Background: a mobile robot carries its battery low, on a steel floor plate. The battery is lifted straight up for service and held down from above by another part. This part keeps its foot in place.

Requirements, measured from the battery's centre:
- Battery: 270 x 110 mm, corner radius 8 mm, 11 kg in all. It stands on a 5 mm soft pad.
- Floor plate: four M6 threads at x ±100, y ±32 mm.
- Free room: x ±149 mm; y from -64 mm (drive units) to +66 mm (uprights).
- Sideways load: 1 g in any level direction, from knocks and sills.
- The battery must go in by feel, without jamming.
- Five a year, indoors.

The battery only needs a low rim round its foot. I cut a cross from 1.5 mm DC01 sheet and fold up four walls of 25 mm. The corners stay open, which saves welding and lets the battery's corners pass freely.

Inside, the tray measures 272 x 112 mm: 1 mm of play on each side, enough to lower the battery in by feel and too little for it to wander.

The short walls are the weak ones. At 1 g the battery pushes with 108 N; at the very top edge of a 106 mm wall that bends the fold to 108 × 25 / 39.8 = 68 MPa, about half the yield of this soft steel.

Four 6.6 mm holes take M6 button screws, whose heads can lie sunk in the pad. Powder coating protects the steel, but runs thin on sharp edges, so the cut edges are deburred and rounded by about 0.3 mm first, to spare the battery's case.

The model, in CadQuery:

```python
"""Battery tray."""

import cadquery as cq

CLEAR = {3: 3.4, 4: 4.5, 5: 5.5, 6: 6.6, 8: 9}  # clearance holes, ISO 273
BATTERY = (270, 110, 100)
BATTERY_Y = -31
TRAY_T, TRAY_H, TRAY_PLAY, TRAY_SCREWS = 1.5, 25, 1, [(100, BATTERY_Y + y) for y in (-32, 32)]


def both(points):
    """The points as given, then their mirror images across x = 0."""
    return [(side * x, *rest) for side in (1, -1) for x, *rest in points]


def channel(plane, w, h, thick, reach):
    """A bent sheet channel of half width w outside, with an inner radius of one thickness."""
    r = 2 * thick
    return (
        cq.Workplane(plane)
        .moveTo(-w, h)
        .vLineTo(r)
        .tangentArcPoint((r, -r))
        .hLineTo(w - r)
        .tangentArcPoint((r, r))
        .vLineTo(h)
        .hLine(-thick)
        .vLineTo(r)
        .tangentArcPoint((-thick, -thick))
        .hLineTo(r - w)
        .tangentArcPoint((-thick, thick))
        .vLineTo(h)
        .close()
        .extrude(reach, both=True)
    )


t = TRAY_T
x, y = (size / 2 + TRAY_PLAY + t for size in BATTERY[:2])
screw_holes = (
    cq.Workplane("XY")
    .pushPoints(both([(u, v - BATTERY_Y) for u, v in TRAY_SCREWS]))
    .circle(CLEAR[6] / 2)
    .extrude(t)
)

# two channels across each other, which leaves the corners open
tray = (
    channel("XZ", x, TRAY_H, t, y - 3 * t)
    .union(channel("YZ", y, TRAY_H, t, x - 3 * t))
    .cut(screw_holes)
)

result = tray
```
